The lower half of a 1,170 V DC surge protector's base carries the live parts and grips a 35 x 7.5 mm rail with lips 1 mm thick. Measure heights from the mounting plate and x from the rail's centre. Three copper bars 7.5 mm wide, at 17.8 pitch, start at x = 7.9 and rise to a terminal at x = 34.5, where their underside is at 24. There a steel cage, 12 long and 12.2 wide, slides 8.45 mm up and down and must not turn under 4.5 N·m or leave under a 100 N wire pull. A steel wire guard, 0.8 thick and 8.6 wide, hangs from the cage's front down to 7.4 and rises with it. A copper bridge, 7 x 43.9, lies at x = -11.4. An alarm board, 14.5 x 33.5 x 1.6 with a connector 12.8 wide, goes at the far end, apart from live metal. A rocker on a 1.8 mm axle, at x = -19.2 and 17.3 up, presses its switch. Three sprung sensing pins, 5.8 across, lift the rocker; they stand at x = 1.7, each at y = -3.1 from its bar's middle. A sprung steel latch, 1 mm thick and 19.5 wide, slides 2.4 mm under the terminals. The upper half snaps over it and is 50.7 mm wide inside; its partitions reach down to 9.4 midway between the bars. We need 60,000 a year.

Screw torque and warm copper call for a stiff plastic, so this is PBT-GF30 V0, injection moulded, with slides for barbs, hook, entries and end windows.

Bars and bridge lie in shallow nests at 9.6 mm, which leaves 2.1 mm of solid plastic over the rail, and 1.9 mm at the bridge's ends, where the hook's slot widens for its slides. Each cage has a cell up to 25.8 mm, with side walls 1.1 mm thick at the root. It leaves 0.15 mm a side at the bottom, so the cage meets a wall before it can turn far. The cell's front wall takes the wire's pull.

The fixed hook runs the full width and reaches 2.2 mm behind the lip in the middle and 2 mm at the sides. The underside stands 3 mm off the mounting plate, so that the base can tilt while it is hooked on.

The board has its own well behind a barrier. Glass-filled plastic cracks from sharp corners, so the roots of barrier and well, and of the cells' walls beside the bars, have R0.6. The rooms round the cages have only R0.3, to clear the cages' square edges. The foot of each cell's front wall, which runs down into the wire guard's pocket, is still sharp, as are the pocket's own corners, though this wall takes the wire's pull. They must get R0.3 too; the guard stands 0.2 mm off the pocket's front and bottom, so it still fits. Five barbs a side, 0.8 mm proud, hold the upper half.

CAD program (CadQuery, mm):

```python
"""Floor."""

import cadquery as cq
import math

DRAFT = 0.5
WALL = 1.5
PLAY = 0.1
FLOOR_R = 0.6
CLOSE_R = 0.3
RAIL_H = 7.5
RECESS_X, HOOK_X, HOOK_Z, BASE_Z = 17.7, -15.3, 6.1, 3  # the heel clears the mounting plate while the foot tilts on
HOOK = [(-RECESS_X, RAIL_H), (-RECESS_X, HOOK_Z), (HOOK_X, HOOK_Z - 0.3), (HOOK_X, HOOK_Z - 1.1), (HOOK_X - 1.3, BASE_Z)]  # opens so the lip tilts in
PITCH = 17.8
POLES, PARTITIONS = (-PITCH, 0, PITCH), (-PITCH / 2, PITCH / 2)
END, SIDE, SIDE_WALL = 44.9, 1.5 * PITCH, 1.35
BASE_X = 41.5
HEEL_Z = 8
SEAM_Z = 16.7
BAY_X = 20
BAY_Z = 22.4
SIDE_SNAPS = [(-41.3, 8.6, 3.2), (-25.5, 8.6, 3.4), (0, 12.6, 4.7), (25.5, 8.6, 3.4), (41.3, 8.6, 3.2)]  # x, z, width
SNAP_H, END_WINDOW_Z, END_WINDOW_W, END_WINDOW_H = 2.4, 12, 2.6, 3
ENTRY, ENTRY_Z = 11.2, 13.3
SCREW_X = 34.5
INNER_X = 42.7
SKIN_X = END - 1
CEILING_Z = BAY_Z - 2
DECK_Z, SEAT_Z, FLOOR_Y, NEST_H = RAIL_H + 1.8, RAIL_H + 2.1, SIDE - SIDE_WALL - 0.2, 2
WELL_Z, WELL_Y, SCREEN_T, CELL_Y, CELL_Z = BASE_Z + 1.4, FLOOR_Y - 1.2, 1.1, FLOOR_Y - PITCH, 25.8
LATCH_T = 1
LATCH_Z = 4.75
LATCH_W = 19.5
LATCH_TRAVEL = 2.4
CHEEK_X = (20.2, 23)
WINGS = ((24, 27.3), (33, 37))
LATCH_SPRING_X = 22.5
LATCH_SPRING_L = 14
LATCH_SPRING_D = 3.4
LEDGE_X, LEDGE_Z, CHANNEL_Y, SLOT_Y = 23, LATCH_Z - LATCH_T / 2 - 0.05, LATCH_W / 2 + 0.25, 7.85
BLADE_X = 11.4
BLADE_W = 7
CAGE_L = 12
CAGE_W = 8.2
CAGE_Z = 15.3
CAGE_BACK = SCREW_X - CAGE_L / 2 - 0.2
CAGE_FRONT = SCREW_X + CAGE_L / 2 + 0.2
BAR_T, BAR_W, BAR_Z = 2, 7.5, 24
BRIDGE_W, BRIDGE_L = 7, 2 * PITCH + BAR_W + 0.8
GUARD_T, GUARD_W, GUARD_Z = 0.8, 8.6, 7.4
GUARD_X = SCREW_X + (CAGE_L - GUARD_T) / 2
CORING_X = GUARD_X - 2.1
PIN_X = 1.7
PIN_Y = -3.1
CUP_D = 5.8
PIVOT_X, PIVOT_Z, ROCKER_T, STUD_D, CRADLE_Y = -19.2, 17.3, 2, 1.8, 22.6
CUP_Z = PIVOT_Z - ROCKER_T / 2
PIN_SPRING_D = 3.4
PIN_WIRE = 0.3
BOARD_T = 1.6
BOARD_X = (-42, -27.5)
BOARD_Y = (-23.5, 10)
BOARD_HOLE = 2.2
BOARD_PEGS = [(-31, -19.5), (-38.5, 6.5)]
HEADER_W = 12.8


def block(x0, x1, y0, y1, z0, z1, taper=None):
    """An upright block, by its edges at the foot."""
    return (
        cq.Workplane("XY", origin=((x0 + x1) / 2, (y0 + y1) / 2, z0))
        .rect(x1 - x0, y1 - y0)
        .extrude(z1 - z0, taper=taper)
    )


def pocket(x0, x1, y0, y1, z0, z1, taper):
    """The room of a pocket, by its edges at z0, which narrows toward z1."""
    lean = 2 * abs(z1 - z0) * math.tan(math.radians(taper))
    return (
        cq.Workplane("XY", origin=((x0 + x1) / 2, (y0 + y1) / 2, z0))
        .rect(x1 - x0, y1 - y0)
        .workplane(offset=z1 - z0)
        .rect(x1 - x0 - lean, y1 - y0 - lean)
        .loft(ruled=True)
    )


def at_poles(part):
    """A copy of the part at each pole."""
    first, second, third = [part.translate((0, y, 0)) for y in POLES]
    return first.union(second).union(third)


def mirrored(half):
    """A whole outline from the points of its right half."""
    return half + [(-u, v) for u, v in reversed(half)]


def widened(points, gap):
    """A counterclockwise outline with each side moved out by the gap."""
    corners = []
    for (u0, v0), (u1, v1), (u2, v2) in zip(points[-1:] + points[:-1], points, points[1:] + points[:1]):
        a, b = math.atan2(v1 - v0, u1 - u0), math.atan2(v2 - v1, u2 - u1)
        reach = gap / math.cos((b - a) / 2)
        corners.append((u1 + reach * math.sin((a + b) / 2), v1 - reach * math.cos((a + b) / 2)))
    return corners


def make_end_openings():
    """Wire entries, which narrow to the cages' bore, and the floor's windows between them."""
    entry = (
        cq.Workplane("YZ", origin=(END, 0, ENTRY_Z + ENTRY / 2))
        .rect(ENTRY, ENTRY)
        .workplane(offset=CAGE_FRONT - PLAY - END)
        .center(0, (CAGE_Z + BAR_Z - ENTRY) / 2 - ENTRY_Z)
        .rect(CAGE_W, BAR_Z - CAGE_Z - 2 * PLAY)
        .loft(ruled=True)
    )
    openings = at_poles(entry)
    for y in PARTITIONS:
        openings = openings.union(
            block(END - 3, END, y - END_WINDOW_W / 2, y + END_WINDOW_W / 2,
                  END_WINDOW_Z - END_WINDOW_H / 2, END_WINDOW_Z + END_WINDOW_H / 2)
        )
    return openings


def make_floor_well():
    """The compartment of the signal board."""
    return (
        pocket(-INNER_X, PIVOT_X - 0.4, -WELL_Y, WELL_Y, DECK_Z, WELL_Z, DRAFT)
        .faces("<Z").edges("<X").chamfer(2.6)
        .edges("not(>Z)").fillet(FLOOR_R)
    )


def make_floor_sinks():
    """Windows over the latch's ledges, which lie between the cells and whose outer ends stop it, and pockets for the wire guards."""
    windows = pocket(
        LEDGE_X - 0.6, WINGS[1][1] + LATCH_TRAVEL + 0.35, SLOT_Y - 0.45, CHANNEL_Y + 0.4, DECK_Z, LEDGE_Z, 4
    ).mirror("XZ", union=True)
    guard = pocket(GUARD_X - 1, CAGE_FRONT, -GUARD_W / 2 - 0.5, GUARD_W / 2 + 0.5, DECK_Z, GUARD_Z - 0.2, DRAFT)
    return windows.union(at_poles(guard))


def make_sill_coring():
    """Coring under the sills of the wire entries."""
    return at_poles(block(CAGE_FRONT + 1.2, SKIN_X - 0.3, -ENTRY / 2, ENTRY / 2, BASE_Z, ENTRY_Z - 0.8, DRAFT))


def make_foot_coring():
    """Coring under the outer terminals, which steps down under their wire guards."""
    start, step_z = RECESS_X + WALL, GUARD_Z - 1.4
    return (
        block(start, CORING_X, CHANNEL_Y + WALL, WELL_Y, BASE_Z, RAIL_H, DRAFT)
        .union(block(start, BASE_X - 1, CHANNEL_Y + WALL, WELL_Y, BASE_Z, step_z, DRAFT))
        .edges("not(<Z)")
        .filter(lambda e: abs(e.Center().z - step_z) > 0.01 or abs(e.Center().x - CORING_X) > 0.1)
        .fillet(FLOOR_R)
        .mirror("XZ", union=True)
    )


def make_cage_pocket():
    """The room for one cage; its front wall runs on down into the wire guard's pocket."""
    return (
        pocket(CAGE_BACK, CAGE_FRONT, SCREEN_T - CELL_Y, CELL_Y - SCREEN_T, DECK_Z, CELL_Z, -DRAFT)
        .edges("not(>Z)")
        .filter(lambda e: e.Center().z > DECK_Z + 0.01 or e.Center().x < CAGE_FRONT - 0.01)
        .fillet(CLOSE_R)
    )


def make_cell_wall(start, top):
    """The walls round one cage, which run back to the start."""
    front, back, inner, r = SKIN_X - PLAY, CAGE_BACK - WALL, CELL_Y - SCREEN_T, FLOOR_R + PLAY
    return (
        cq.Workplane("XY", origin=(0, 0, DECK_Z))
        .moveTo(start, -CELL_Y)
        .lineTo(front, -CELL_Y)
        .lineTo(front, CELL_Y)
        .lineTo(start, CELL_Y)
        .lineTo(start, inner)
        .lineTo(back - r, inner)
        .tangentArcPoint((back, inner - r), relative=False)
        .lineTo(back, r - inner)
        .tangentArcPoint((back - r, -inner), relative=False)
        .lineTo(start, -inner)
        .close()
        .extrude(top - DECK_Z, taper=DRAFT)
    )


def make_cells():
    """A cell round each cage, whose side walls run on beside the bar and screen it from the next pole, the latch and the side windows."""
    cell = make_cell_wall(PIN_X, CEILING_Z - 0.2).union(make_cell_wall(BAY_X + WALL + 0.2, CELL_Z))
    # The back wall stops the wire, and carries the bar in a notch
    cell = cell.cut(
        cq.Workplane("XY", origin=(CAGE_BACK, 0, BAR_Z)).box(4, BAR_W + 0.3, BAR_T, centered=(True, True, False))
    )
    screens = block(
        PIVOT_X + 1.2, BAY_X, FLOOR_Y - SCREEN_T, FLOOR_Y, DECK_Z, CEILING_Z - 0.2, DRAFT
    ).mirror("XZ", union=True)
    return at_poles(cell).union(screens)


def make_hook_slot():
    """The room for the rail's lip over the floor's hook; it widens toward both sides."""
    outline = HOOK + [(HOOK_X + 4, BASE_Z), (HOOK_X + 4, RAIL_H)]
    return (
        cq.Workplane("XZ")
        .polyline(outline).close()
        .workplane(offset=FLOOR_Y)
        .polyline(widened(outline, FLOOR_Y * math.tan(math.radians(DRAFT)))).close()
        .loft(ruled=True)
        .mirror("XZ", union=True)
    )


def make_nests(rim, z):
    """The outlines of bridge and bars with a rim round them."""
    bridge = block(-BLADE_X - BRIDGE_W / 2 - rim, -BLADE_X + BRIDGE_W / 2 + rim,
                   -BRIDGE_L / 2 - rim, BRIDGE_L / 2 + rim, z, z + NEST_H)
    bar = block(BLADE_X - BLADE_W / 2 - rim, RECESS_X + 1.2, -BAR_W / 2 - rim, BAR_W / 2 + rim, z, z + NEST_H)
    return bridge.union(at_poles(bar))


floor = (
    cq.Workplane("XZ", origin=(0, FLOOR_Y, 0))
    .polyline(mirrored([(RECESS_X, RAIL_H), (RECESS_X + 0.05, BASE_Z), (BASE_X, BASE_Z), (END, HEEL_Z), (END - 0.1, SEAM_Z - PLAY),
                        (INNER_X + 0.1, SEAM_Z - PLAY), (INNER_X, DECK_Z)]))
    .close()
    .extrude(2 * FLOOR_Y)
    .union(make_cells())
    .cut(make_floor_well())
)

# The signal barrier and the rocker's cradles
barrier = block(PIVOT_X - 0.4, PIVOT_X + 1.2, -FLOOR_Y, FLOOR_Y, DECK_Z, CUP_Z - 0.4, DRAFT)
cradle_feet = block(
    PIVOT_X - 2.3, -RECESS_X - 0.2, CRADLE_Y, FLOOR_Y, WELL_Z, DECK_Z, DRAFT
).mirror("XZ", union=True)
cradles = block(
    PIVOT_X - 2.2, PIVOT_X + 2.2, CRADLE_Y + 0.05, FLOOR_Y - 0.05, DECK_Z, PIVOT_Z + STUD_D, DRAFT
).mirror("XZ", union=True)
floor = (
    floor.union(barrier)
    .union(cradle_feet)
    .union(cradles)
    .cut(
        cq.Workplane("XY", origin=(PIVOT_X, 0, PIVOT_Z - STUD_D / 2 - PLAY))
        .box(STUD_D + 2 * PLAY, 2 * SIDE, 3, centered=(True, True, False))
    )
)

# The roots of barrier, screens and cells
floor = (
    floor.edges()
    .filter(lambda e: abs(e.Center().z - DECK_Z) < 0.01 and e.Center().x > PIVOT_X
            and e.Length() > 10 and abs(e.Center().y) < FLOOR_Y - 0.1)
    .fillet(FLOOR_R)
)
floor = (
    floor.cut(at_poles(make_cage_pocket()))
    .cut(make_floor_sinks())
    .cut(make_sill_coring())
    .cut(make_foot_coring())
)

# The latch's channel with its spring's post
post, post_y = LATCH_SPRING_X + LATCH_SPRING_L, LATCH_SPRING_D / 2 - 0.1
cheek_end = CHEEK_X[1] + LATCH_TRAVEL + 0.6
channel = [(RECESS_X - 1, -CHANNEL_Y), (LEDGE_X, -CHANNEL_Y), (LEDGE_X, -SLOT_Y), (cheek_end, -SLOT_Y),
           (cheek_end, 1.8 - SLOT_Y), (CORING_X, 1.8 - SLOT_Y), (CORING_X, -post_y), (post, -post_y)]
floor = floor.cut(
    cq.Workplane("XY", origin=(0, 0, BASE_Z))
    .polyline(channel + [(x, -y) for x, y in reversed(channel)])
    .close()
    .extrude(RAIL_H - BASE_Z, taper=DRAFT)
)
floor = floor.cut(
    cq.Workplane("XY", origin=(0, 0, BASE_Z))
    .moveTo((RECESS_X + END + 1) / 2, 0)
    .rect(END + 1 - RECESS_X, 2 * SLOT_Y)
    .moveTo((post + CORING_X) / 2, 0)
    .rect(CORING_X - post, 2 * post_y)
    .extrude(LATCH_Z + LATCH_T / 2 + PLAY - BASE_Z)
)

# The fixed hook runs right across
floor = floor.union(block(-RECESS_X - 1, HOOK_X + 1, -FLOOR_Y, FLOOR_Y, BASE_Z, RAIL_H)).cut(make_hook_slot())

# Nests for bridge and bars, and guides for the sensing pins
floor = (
    floor.union(make_nests(1.1, DECK_Z))
    .cut(make_nests(PLAY, SEAT_Z))
    .union(at_poles(block(BAY_X, BAY_X + WALL, -BAR_W / 2, BAR_W / 2, DECK_Z, SEAT_Z)))
)
guide_top = CUP_Z - 0.4
lean = (guide_top - DECK_Z) * math.tan(math.radians(DRAFT))
guide = (
    cq.Workplane("XZ")
    .polyline([(CUP_D / 2 + 0.15, DECK_Z), (CUP_D / 2 + 1.15, DECK_Z),
               (CUP_D / 2 + 1.15 - lean, guide_top), (CUP_D / 2 + 0.15 + lean, guide_top)])
    .close()
    .revolve(360, (0, 0, 0), (0, 1, 0))
)
for y in POLES:
    floor = floor.union(guide.translate((PIN_X, y + PIN_Y, 0)))
    floor = floor.union(
        cq.Solid.makeCone(PIN_SPRING_D / 2 - PIN_WIRE - 0.15, 0.9, 3, pnt=cq.Vector(PIN_X, y + PIN_Y, DECK_Z))
    )

# Posts, rib and pegs for the board
posts = (
    cq.Workplane("XY", origin=(0, 0, WELL_Z))
    .pushPoints(BOARD_PEGS)
    .circle(1.9)
    .extrude(DECK_Z - BOARD_T - WELL_Z, taper=DRAFT)
)
rib = block(BOARD_X[1] - 1, BOARD_X[1] + 0.3, POLES[0] + 3, BOARD_Y[1], WELL_Z, DECK_Z - BOARD_T, DRAFT)
pegs = (
    cq.Workplane("XY", origin=(0, 0, DECK_Z - BOARD_T))
    .pushPoints(BOARD_PEGS)
    .circle(BOARD_HOLE / 2 - PLAY)
    .extrude(BOARD_T + 0.8)
    .faces(">Z").edges().chamfer(0.3)
)
floor = floor.union(posts).union(rib).union(pegs)

# Barbs for the housing's side windows
for x, z, width in SIDE_SNAPS:
    low, high = z - SNAP_H / 2 + PLAY, z + SNAP_H / 2 - PLAY
    barbs = (
        cq.Workplane("YZ", origin=(x - width / 2 + 0.2, 0, 0))
        .polyline([(FLOOR_Y - 1, low), (FLOOR_Y + 0.8, low), (FLOOR_Y + 0.8, low + 0.7), (FLOOR_Y - 0.1, high), (FLOOR_Y - 1, high)])
        .close()
        .extrude(width - 0.4)
        .mirror("XZ", union=True)
    )
    floor = floor.union(barbs)
floor = floor.cut(make_end_openings())

# The header's notch, and grooves that run flush with the cells over the latch's windows and take the partitions' ends
half = PITCH / 2 - CELL_Y + (SEAM_Z - DECK_Z) * math.tan(math.radians(DRAFT))
floor = floor.cut(
    pocket(-END - 3, -END + 3, POLES[0] - HEADER_W / 2 - 0.2, POLES[0] + HEADER_W / 2 + 0.2, SEAM_Z, DECK_Z, DRAFT)
)
for y in PARTITIONS:
    floor = floor.cut(pocket(LEDGE_X - 1, SKIN_X, y - half, y + half, SEAM_Z, DECK_Z, DRAFT))

result = floor
```
